Design the driving gear of a hand winch that hauls boats onto a trailer. One turn of the drum takes three of the crank.

- It slides by hand onto a shaft of 17 mm hexagon bar, which must drive it in both directions.
- It meshes with a drum gear of 36 teeth, module 3, 20 degree pressure angle and -0.3 profile shift. The centres are 72 mm apart.
- Datum along the shaft: the hexagon's end shoulder, where this part begins. The drum gear lies from 1.5 to 9.5 mm, and a drum flange that overlaps this part starts at 9.5 mm. Drum and shaft can drift 1 mm toward each other.
- Tooth force: up to 3.9 kN at the rated pull, turned slowly by hand.
- Little grease, and salt spray.
- 1,000 a year.

Three to one against 36 teeth means 12. A plain 12-tooth gear would be undercut, and a shift of at least +0.298 avoids that. I use +0.3, which also balances the drum gear's -0.3 and keeps the 72 mm centres. The teeth are thinned by 0.3 mm for backlash, as suits laser-cut flanks.

The flange limits the width. At 8 mm the pinion stays 1.5 mm from it, or 0.5 mm after drift, and meshes over 6.5 mm.

If one tooth took all 3.9 kN at its tip, 6.75 mm above a root 5.2 mm thick, it would see about 900 MPa. Structural steel would bend, so the pinion is 16MnCr5, laser-cut, case-hardened and zinc-plated. It is baked straight after plating, below its tempering temperature, because hydrogen left in the hard teeth could crack them while they hold a boat.

Sharp corners where the teeth meet the root circle could double this stress and crack the hard case, so each corner has a radius of 0.6 mm. It ends 15.6 mm from the axis, and the drum gear's tips come no nearer than 15.9 mm.

The hexagonal hole is 17.2 mm across flats, a sliding fit on the bar, and leaves 5 mm of metal under the teeth.

The model, in CadQuery:

```python
"""Pinion."""

from math import acos, cos, degrees, pi, radians, sin, tan
import cadquery as cq

SIDES = (-1, 1)
HEAVY = 8
MODULE = 3
PINION_TEETH = 12
SHIFT = 0.3
BACKLASH = 0.6
SHAFT_HEX = 17


def polar(r, angle):
    return r * cos(radians(angle)), r * sin(radians(angle))


def teeth(count, shift):
    """A 20 degree involute gear with a tooth on the x axis; each flank is one arc."""
    pressure, pitch = radians(20), MODULE * count / 2
    base, root, tip = pitch * cos(pressure), pitch - MODULE * (1.25 - shift), pitch + MODULE * (1 + shift)
    half = (MODULE * (pi / 2 + 2 * shift * tan(pressure)) - BACKLASH / 2) / (2 * pitch) + tan(pressure) - pressure
    flank = [(r, degrees(half - tan(acos(base / r)) + acos(base / r))) for r in (base, (base + tip) / 2, tip)]
    up, down = ([polar(r, way * angle) for r, angle in flank] for way in SIDES)
    tooth = (
        cq.Workplane("XY")
        .moveTo(*up[0])
        .threePointArc(up[1], up[2])
        .lineTo(*down[2])
        .threePointArc(down[1], down[0])
        .lineTo(root - 1, down[0][1])
        .lineTo(root - 1, up[0][1])
        .close()
        .extrude(HEAVY)
    )
    wheel = cq.Workplane("XY").circle(root).extrude(HEAVY)
    for i in range(count):
        wheel = wheel.union(tooth.rotate((0, 0, 0), (0, 0, 1), i * 360 / count))
    corners = [
        edge
        for edge in wheel.edges("|Z").vals()
        if edge.Center().x ** 2 + edge.Center().y ** 2 < (root + 0.1) ** 2
    ]
    return wheel.newObject(corners).fillet(0.6)  # sharp, they could crack the hard case


def hexagon_hole():
    return (
        cq.Workplane("XY")
        .polygon(6, (SHAFT_HEX + 0.2) / cos(pi / 6))
        .extrude(HEAVY)
        .edges("|Z")
        .fillet(0.6)
    )


pinion = teeth(PINION_TEETH, SHIFT).cut(hexagon_hole())

result = pinion
```
